This piece ties together the two legs at one end of a stool, low down, and holds the end of a centre stretcher that runs along the stool. Datum: its middle, on its own axis.

What it meets:
- Two legs, about 34 mm thick, whose axes cross its own 121.6 mm to either side. Each has a 15 mm round socket with its floor 11 mm past the leg's axis. The seat alone must set the legs' spacing.
- The centre stretcher, square to it and level, with a 13.9 mm round end that reaches 4 mm past this piece's axis.
- A countersunk 4 x 45 mm screw, head 8 mm across, driven from the opposite side along the centre stretcher's axis. At least 35 mm must enter that stretcher, and the head must lie below the surface.
- A 5 mm pin in each leg, through the end inside it. It crosses this piece's axis where the leg's axis does, slants down from the centre stretcher's side at 30° to the floor, with its top 5° toward this piece's middle, and stops inside the leg.

The centre stretcher pulls with 210 N. A foot may also rest on the middle of this piece, with 300 N downward. Indoor use. We need 6,000 a year.

The middle decides the shape. A 14 mm socket would leave almost nothing of a plain 15 mm rod, so the stretcher swells to 26 mm there. After socket and screw hole, about 600 mm³ of section modulus remains. The pull bends it sideways with 210 x 243 / 4 = 12.8 N m, or 21 MPa. The foot bends it downward with 300 x 243 / 4 = 18.2 N m, but there the socket costs less strength: under 15 MPa more, which oak carries.

From the other side a 10 mm counterbore sinks the screw's head 2 mm below the surface. Between counterbore and socket lie 7 mm of wood, and 38 mm of the screw reaches into the centre stretcher.

Each end is a plain 14.9 mm tenon, 28 mm long, with a 1 mm lead-in. It stops 1 mm short of its socket's floor, so the stretcher can't push the legs apart and spare glue has somewhere to go. Overall length is 263 mm.

Both ends are alike, which suits a CNC lathe; the cross holes follow in a jig. The 5 mm pin holes are drilled together with the legs after gluing.

The model, in OpenSCAD:

```openscad
// Side stretcher, stood on end: its axis is Z, +X faces away from the centre stretcher, and +Y is down in the stool.

$fn = 96;
SWELL_STEPS = 32;  // facets along the swell's long arc

HEIGHT = 450;
GLUE_PLAY = 0.1;  // comes off every tenon and pin
TENON_LEAD = 1;  // chamfer on the end of every tenon and pin
// on the seat's top, where the lean brings the tenons a little inward
TENON_X = 108;
TENON_Y = 84;
// lean along and across the seat
RAKE = 11.5;
SPLAY = 7;
STRETCHER_Z = 150;
SIDE_SOCKET_D = 15;
CENTRE_SOCKET_D = 14;
// the blend leaves it 26 thick
SIDE_SWELL_D = 29;
SIDE_SWELL_R = 650;
// the tenon ends beyond the leg's axis
SIDE_TENON_L = 28;
SIDE_PAST_AXIS = 10;
CENTRE_PAST_AXIS = 4;
// the shank, and its angle to the leg's axis
PIN_D = 5;
PIN_SLANT = 48;
COUNTERBORE_D = 10;
SCREW_HEAD_D = 8;
SCREW_AT = 11;
CLEARANCE_D = 4.5;
RISE = cos(RAKE) * cos(SPLAY);  // height gained by each mm of leg
LEG_L = HEIGHT / RISE;
SOCKET_AT = STRETCHER_Z / RISE;
FOOT_X = TENON_X + HEIGHT * tan(RAKE);
FOOT_Y = TENON_Y + LEG_L * sin(SPLAY);
SOCKET_X = FOOT_X - STRETCHER_Z * tan(RAKE);
SOCKET_Y = FOOT_Y - SOCKET_AT * sin(SPLAY);
SIDE_L = 2 * (SOCKET_Y + SIDE_PAST_AXIS);
HANDS = [-1, 1];  // the two legs of an end frame, seen from that end

// Turns a leg from upright to the way it stands at the stool's +X end.
module lean(hand) {
    rotate([0, -RAKE, 0])
        rotate([hand * SPLAY, 0, 0])
            children();
}

module leg_place(hand) {
    translate([FOOT_X, hand * FOOT_Y, 0])
        lean(hand)
            children();
}

// Brings the stool's frame to that of the stretcher stood on end.
module stool_to_side() {
    rotate([90, 0, 0])
        translate([-SOCKET_X, 0, -STRETCHER_Z])
            children();
}

// [diameter, z] along a stretcher: lead-in, plain tenon, taper, and the same again.
function stretcher_stations(length, socket_d, tenon_l, swell_d) =
    let (
        d = socket_d - GLUE_PLAY,
        end = length / 2,
        half = [[d, end - tenon_l], [d, end - TENON_LEAD], [d - 2 * TENON_LEAD, end]]
    )
    concat([for (i = [2:-1:0]) [half[i][0], -half[i][1]]], [[swell_d, 0]], half);

// A turning about Z through the stations; swell_r blends the widest one, in the middle.
module spindle(stations, swell_r) {
    last = len(stations) - 1;
    mid = last / 2;
    widest = stations[mid];
    next = stations[mid + 1];
    taper = atan((widest[0] - next[0]) / 2 / (next[1] - widest[1]));
    centre_r = widest[0] / 2 - swell_r / cos(taper);
    swell = [
        for (i = [0:SWELL_STEPS])
            let (a = taper * (2 * i / SWELL_STEPS - 1))
            [centre_r + swell_r * cos(a), widest[1] + swell_r * sin(a)]
    ];
    rotate_extrude()
        polygon(concat(
            [[0, stations[0][1]]],
            [for (i = [0:mid - 1]) [stations[i][0] / 2, stations[i][1]]],
            swell,
            [for (i = [mid + 1:last]) [stations[i][0] / 2, stations[i][1]]],
            [[0, stations[last][1]]]
        ));
}

module socket() {
    translate([CENTRE_PAST_AXIS - SIDE_SWELL_D, 0, 0])
        rotate([0, 90, 0])
            cylinder(h = SIDE_SWELL_D, d = CENTRE_SOCKET_D);
}

// Counterbore, 90 degree countersink and clearance hole, down into the socket.
module screw_hole() {
    rotate([0, 90, 0])
        rotate_extrude()
            polygon([
                [0, 0],
                [CLEARANCE_D / 2, 0],
                [CLEARANCE_D / 2, SCREW_AT - (SCREW_HEAD_D - CLEARANCE_D) / 2],
                [SCREW_HEAD_D / 2, SCREW_AT],
                [COUNTERBORE_D / 2, SCREW_AT],
                [COUNTERBORE_D / 2, SCREW_AT + SIDE_SWELL_D],
                [0, SCREW_AT + SIDE_SWELL_D]
            ]);
}

module pin_hole(hand) {
    stool_to_side()
        leg_place(hand)
            translate([0, 0, SOCKET_AT])
                rotate([0, -PIN_SLANT, 0])
                    cylinder(h = 2 * SIDE_SWELL_D, d = PIN_D, center = true);
}

difference() {
    spindle(stretcher_stations(SIDE_L, SIDE_SOCKET_D, SIDE_TENON_L, SIDE_SWELL_D), SIDE_SWELL_R);
    socket();
    screw_hole();
    for (hand = HANDS)
        pin_hole(hand);
}
```
